The front ball bearing of a servo motor is loaded from the front, and this piece keeps its outer ring against a shoulder under 147 N of shaft thrust plus about 50 N of spring preload. Taking the bearing's front face as datum, the outer ring is 47 mm across with shields inside 40.9 mm, and round it lies a 63.4 mm recess whose floor is 0.2 mm further back, with four M3 threads at 28 mm radius. Everything, including 1.65 mm high screw heads, has to stay within 3 mm ahead of the datum, and a shaft ring up to 27.2 mm across turns in the middle; 50,000 motors a year need one each.

About 197 N shared by four screws is only 49 N each, so a flat ring is enough. I stamp it from DC01, pierced and then blanked, and zinc plate it.

The thickness follows from the room in front: 1.2 mm plus the 1.65 mm heads makes 2.85 mm, inside the 3 mm allowed. The 41 mm bore just clears the bearing's shields and still covers about 2.5 mm of solid outer ring. It also leaves the shaft ring free.

The outside is 63 mm, 0.2 mm clear of the recess all round, with 1.8 mm of metal outside each 3.4 mm hole. Because the bearing stands 0.2 mm proud, the screws pull the plate down past it and the plate acts as a stiff spring. It may take a small permanent set at the screws when first tightened, which I accept.

CAD program (FreeCAD, mm):

```python
"""Bearing retainer. Z runs along the motor axis toward the rear: the screw heads bear on z = 0, and the face at z = 1.2 lies on the bearing's front face."""

import math

import FreeCAD as App
import Part
from FreeCAD import Vector

RETAINER_OD = 63
RETAINER_ID = 41
RETAINER_T = 1.2
RETAINER_SCREW_R = 28
M3_CLEAR = 3.4
QUARTERS = (0, 90, 180, 270)


def turned(point, degrees):
    """A point in the plane, turned about the motor axis."""
    c, s = math.cos(math.radians(degrees)), math.sin(math.radians(degrees))
    return point[0] * c - point[1] * s, point[0] * s + point[1] * c


RETAINER_SCREWS = [turned((RETAINER_SCREW_R, 0), a + 45) for a in QUARTERS]


def make_bearing_retainer():
    retainer = Part.makeCylinder(RETAINER_OD / 2, RETAINER_T)
    holes = [Part.makeCylinder(RETAINER_ID / 2, RETAINER_T)]
    for x, y in RETAINER_SCREWS:
        holes.append(Part.makeCylinder(M3_CLEAR / 2, RETAINER_T, Vector(x, y, 0)))
    return retainer.cut(holes)


result = make_bearing_retainer()
Part.show(result)
```
